Back shell of a robot's head. Datum (mm): midway between the ears; y rearwards, z up.

The front shell meets it at y 0: outline about 58 × 56, inner rebate 0.8 deep. Four 2 mm screws come from the front at x ±14.5, z ±11, through tubes seating at y 15. The neck is 21 wide and reaches y 12.5, with 5 mm corners. The floor lies between the torso at z −28 and the neck's flange at z −26.2.

Each ear key needs a drop-shaped opening of 12.45 radius, its point at y 18.2, and an inner face at x ±25.2 to stop its flange, which has a 4 wide tab to y 19.6. The small boards behind them, x ±17.6 to 18.8, must be held at y 7. A 12 × 7 touch pad is stuck flat under the crown at y 5 and must sense a finger.

A leaning hand puts 100 N on the crown. No screws may show. 100,000 a year.

A visible shell with bosses inside and nothing outside is moulded in ABS, drawn rearwards off its core. The wall is 1.5 mm, rising to 2.9 mm at the lower edge of the ear openings and to 3.6 mm at their rear edge, under the raised band, where it may sink; the shell ends at about y 34.

The screws enter from the front, so the bosses are blind: 4.1 mm across, with pilot holes 12 mm deep from y 15. Holes of 9 mm would take the screws, but would stop about 3 mm short of the wall, and the solid roots, 4.4 mm across, would leave sink marks on the visible back at all four screws. At 12 mm they end at y 27, about level with the wall's inner face, and still leave 1.3 mm of skin. The bosses' own walls, 1.5 mm thick at the root, can still leave a faint mark, which a matt texture hides. A lip, 0.7 mm long, enters the front's rebate and keeps the seam level.

The crown is flat inside at z 25.6, which gives the touch pad a true seat. The wall there is 2.4 mm at its thickest, still plastic that a capacitive pad senses through, and the extra depth helps under the leaning hand.

Flat inner faces at x ±25.2 stop the ear keys' flanges, with a recess for each point. A rib behind each ear board ends at y 7.1 and keeps it from sliding back.

A raised band, 0.6 mm high, runs round the back from ear to ear as styling.

CAD program (CadQuery, mm):

```python
"""Head rear."""

import math
import cadquery as cq

HEIGHT = 178
WIDTH = 112
WALL, RIB = 1.5, 1.1
DRAFT = 0.6  # degrees, on ribs, bosses and flat sides
PLAY, FIT, SEAT, LEAD_IN = 0.2, 0.1, 0.05, 0.3  # running and slip clearance a side, gap in a bonded or drawn-up seat, entry chamfer
PILOT = {2: 1.6, 1.7: 1.35}
BOSS = {2: 4.1, 1.7: 3.6}
NECK_SIZE = (21, 25, 5)
HEAD_HALF = 29.2
HEAD_FRONT = 31
HEAD_BACK = 33.5
HEAD_TOP = 28
HEAD_UNDER = 32
HEAD_BASE = -27.9
HEAD_FULL, HEAD_QUARTERS = 2.5, (2.3, 2.7, 2.5, 2.25)
STRAP_HALF, STRAP_RISE, LIP = 8.7, 0.6, 0.7
EAR_R = 12.25
EAR_NOSE = 5.75
EAR_BASE = 23.8
EAR_SEAT = 25.2
NOSE_TAB = (4, 19.6)
HEAD_SCREWS, HEAD_JOINT_Y = [(s * 14.5, t * 11) for s in (1, -1) for t in (1, -1)], 15
EAR_BOARD = (14, 10)
EAR_BOARD_X = 17.6
CROWN_Z = 25.6
BIG = 300
SIDES = (1, -1)
SLOPE = math.tan(math.radians(DRAFT))


def block(front, back):
    """Everything between two levels of y."""
    return cq.Workplane("XZ", origin=(0, back, 0)).rect(2 * BIG, 2 * BIG).extrude(back - front)


def post(tip, root, d, draft=DRAFT):
    """A round boss or core pin, d across at its tip and wider toward its root."""
    way = cq.Vector(root) - cq.Vector(tip)
    wide = d / 2 + way.Length * math.tan(math.radians(draft))
    return cq.Solid.makeCone(d / 2, wide, way.Length, cq.Vector(tip), way)


def rib(tip, root, xs, zs):
    """A rib or pocket along y; xs and zs are its spans at the tip."""
    length = abs(root - tip)
    more = 2 * length * SLOPE
    plane = cq.Plane((sum(xs) / 2, root, sum(zs) / 2), (1, 0, 0), (0, tip - root, 0))
    return (
        cq.Workplane(plane)
        .rect(abs(xs[1] - xs[0]) + more, abs(zs[1] - zs[0]) + more)
        .extrude(length, taper=DRAFT)
    )


def about(middle, size):
    return middle - size / 2, middle + size / 2


def quarter(a, b, full_a, full_b, count):
    """Evenly spaced points from (a, 0) to (0, b). Fullness 2 is an ellipse, 8 nearly square."""
    fine = [(a * math.cos(t) ** (2 / full_a), b * math.sin(t) ** (2 / full_b)) for t in (k * math.pi / 600 for k in range(300))] + [(0, b)]
    run = [0]
    for p, q in zip(fine, fine[1:]):
        run.append(run[-1] + math.dist(p, q))
    points = []
    for k in range(count):
        s = run[-1] * k / count
        i = sum(r <= s for r in run) - 1
        part = (s - run[i]) / (run[i + 1] - run[i])
        points.append(tuple(p + (q - p) * part for p, q in zip(fine[i], fine[i + 1])))
    return points + [(0, b)]


def oval(quarters, count, start=0):
    """A closed outline from four quarters, anticlockwise, count points in each."""
    q = [quarter(*sizes, count) for sizes in quarters]
    points = [*q[0][:-1], *((-u, v) for u, v in q[1][:0:-1]), *((-u, -v) for u, v in q[2][:-1]), *((u, -v) for u, v in q[3][:0:-1])]
    return points[start:] + points[:start]


def ring(points):
    edge = cq.Edge.makeSpline(
        [cq.Vector(*p) for p in points],
        periodic=True,
        parameters=[float(k) for k in range(len(points) + 1)],
    )
    return cq.Wire.assembleEdges([edge])


def lofted(loops, ruled=False):
    """A solid through flat loops of points."""
    return cq.Workplane(obj=cq.Solid.makeLoft([ring(loop) for loop in loops], ruled))


def head_body(grow=0.0):
    """Lofted from ear to ear, so that its flat ends fall into the ear openings."""
    spans = [(HEAD_BACK, HEAD_TOP), (HEAD_FRONT, HEAD_TOP), (HEAD_FRONT, HEAD_UNDER), (HEAD_BACK, HEAD_UNDER)]
    side = oval([(a + grow, b + grow, full, full) for (a, b), full in zip(spans, HEAD_QUARTERS)], 8, 27)
    loops = []
    for turn in (math.radians(7.8 * k) for k in range(-10, 11)):
        r = (abs(math.sin(turn)) ** HEAD_FULL + math.cos(turn) ** HEAD_FULL) ** (-1 / HEAD_FULL)
        loops.append([(r * math.sin(turn) * (HEAD_HALF + grow), r * math.cos(turn) * u, r * math.cos(turn) * v) for u, v in side])
    return lofted(loops)


def head_flats(half, bottom, top):
    """Flat sides, floor and crown, with draft both ways from the seam."""
    reach, less = 50, 50 * SLOPE
    front, rear = (rib(s * reach, 0, (less - half, half - less), (bottom + less, top - less)) for s in SIDES)
    return front.union(rear)


def head_room():
    return head_body(-WALL).intersect(head_flats(EAR_SEAT, HEAD_BASE + WALL, CROWN_Z))


def head_outside(grow=0.0):
    return head_body(grow).intersect(head_flats(WIDTH / 2, HEAD_BASE - grow, HEIGHT / 2))


def ear_loop(x, radius, nose):
    """A drop whose point faces backward."""
    turns = [180 * t * (0.45 + 0.55 * abs(t)) for t in (k / 16 - 1 for k in range(32))]
    reaches = [radius + nose * math.exp(-(abs(turn) / 28) ** 1.6) for turn in turns]
    return [(x, r * math.cos(math.radians(turn)), r * math.sin(math.radians(turn))) for turn, r in zip(turns, reaches)]


def ear_opening(side):
    return lofted([ear_loop(side * x, EAR_R + PLAY, EAR_NOSE) for x in (EAR_BASE - 0.4, WIDTH / 2)], ruled=True)


def neck_opening():
    return (
        cq.Workplane("XY", origin=(0, 0, HEAD_BASE + WALL + 0.5))
        .rect(NECK_SIZE[0] + 2 * FIT, NECK_SIZE[1] + 2 * FIT)
        .extrude(-25)
        .edges("|Z")
        .fillet(NECK_SIZE[2])
    )


room = head_room()
for x, z in HEAD_SCREWS:
    room = room.cut(post((x, HEAD_JOINT_Y, z), (x, HEAD_BACK, z), BOSS[2]))
for s in SIDES:  # seats of the ears' nose tabs
    room = room.union(rib(NOSE_TAB[1] + 2 * PLAY, EAR_R, (s * (EAR_BASE - 4), s * (EAR_SEAT - PLAY)), about(0, NOSE_TAB[0] + 4 * PLAY)))
for s in SIDES:  # behind the ear boards
    room = room.cut(rib(EAR_BOARD[0] / 2 + FIT, HEAD_BACK, (s * (EAR_BOARD_X - 1), s * (EAR_BOARD_X + 3)), about(0, RIB)))

head = head_outside().intersect(block(0, BIG))
strap = head_body(STRAP_RISE).intersect(rib(HEAD_BACK + 2, 4, (-WIDTH, WIDTH), about(0, 2 * STRAP_HALF - 0.4)))  # strap from ear to ear
lip = head_outside(-0.8).intersect(block(-LIP, 1))
head = head.union(strap).union(lip).cut(room)
for s in SIDES:
    head = head.cut(ear_opening(s))
head = head.cut(neck_opening())

depth = 12  # down to the wall: a solid root would sink the visible back
for x, z in HEAD_SCREWS:
    pin = post((x, HEAD_JOINT_Y + depth, z), (x, HEAD_JOINT_Y, z), PILOT[2] - 2 * depth * SLOPE)
    lead_in = post((x, HEAD_JOINT_Y + LEAD_IN + SEAT, z), (x, HEAD_JOINT_Y - SEAT, z), PILOT[2] - 2 * SEAT, 45)
    head = head.cut(pin).cut(lead_in)

result = head
```
